Between the hot tray and the outer face of a waffle maker's housing, a part must turn back heat so that the painted face stays cooler to the touch. Taking x from the middle, y from the heel end and z outward from the joint, in mm, the tray's back is at z 20.3 and the housing's inner face at z 43. Two bosses of 7 diameter for 2.9 screws end at z 33.5, at (±25, 140). Two sensors at (±11.5, 156) point at the part; their live tabs, 9 apart across x and 4.8 wide, end at z 30.8, and push-on connectors and leads continue beyond. The heater, on the tray's other side, is a hairpin with legs at x ±27, from y 55.5 to a cross leg at y 196. Nothing loads the part but its own weight, and 120,000 a year are required.

With air on both sides, a bright sheet stops most of the radiated heat, and it need not be strong. Aluminium 1050-H14, 0.5 mm thick, is light and reflects well. It stays flat, so one stroke blanks and pierces it.

The sheet is 80 x 108 mm and covers the middle of the tray and most of the heater. Two 3.4 mm holes, 50 mm apart, fit the screws. It hangs on the bosses about midway between tray and housing, so it touches neither.

The sensors' connectors would run into it, so it has one slot of 45 x 22 mm round both. The outer edges of the live tabs are 16.25 mm from the middle, which leaves about 6 mm to the slot's ends. Some heat passes there, which is the price of that distance. The corners have a radius of 8 mm, so none can stab a lead. The punched edges can still cut one, above all the slot's, which the sensors' live leads pass. All edges must be brushed on both faces, until they are blunt and free of burrs, before the sheet is fitted.

The model, in CadQuery:

```python
"""Heat shield, drawn about its middle, which lies at x 0, y 140 in the housing; its tray side, here z 0, lies at z 33."""

import cadquery as cq

SMALL_CLEAR = 3.4
STAT_Y = 156
SENSOR_X = 11.5
SHIELD_W = 80
SHIELD_L = 108
SHIELD_R = 8
SHIELD_T = 0.5
SHIELD_Y = 140
SHIELD_HOLES = 50
SHIELD_WINDOW = 22

result = (
    cq.Workplane("XY")
    .rect(SHIELD_W, SHIELD_L)
    .extrude(SHIELD_T)
    .edges("|Z")
    .fillet(SHIELD_R)
    .faces(">Z")
    .workplane(origin=(0, 0, 0))
    .rarray(SHIELD_HOLES, 1, 2, 1)
    .hole(SMALL_CLEAR)
    .faces(">Z")
    .workplane(origin=(0, STAT_Y - SHIELD_Y, 0))
    .slot2D(2 * SENSOR_X + SHIELD_WINDOW, SHIELD_WINDOW)  # for the sensors' push-on connectors
    .cutThruAll()
)
```
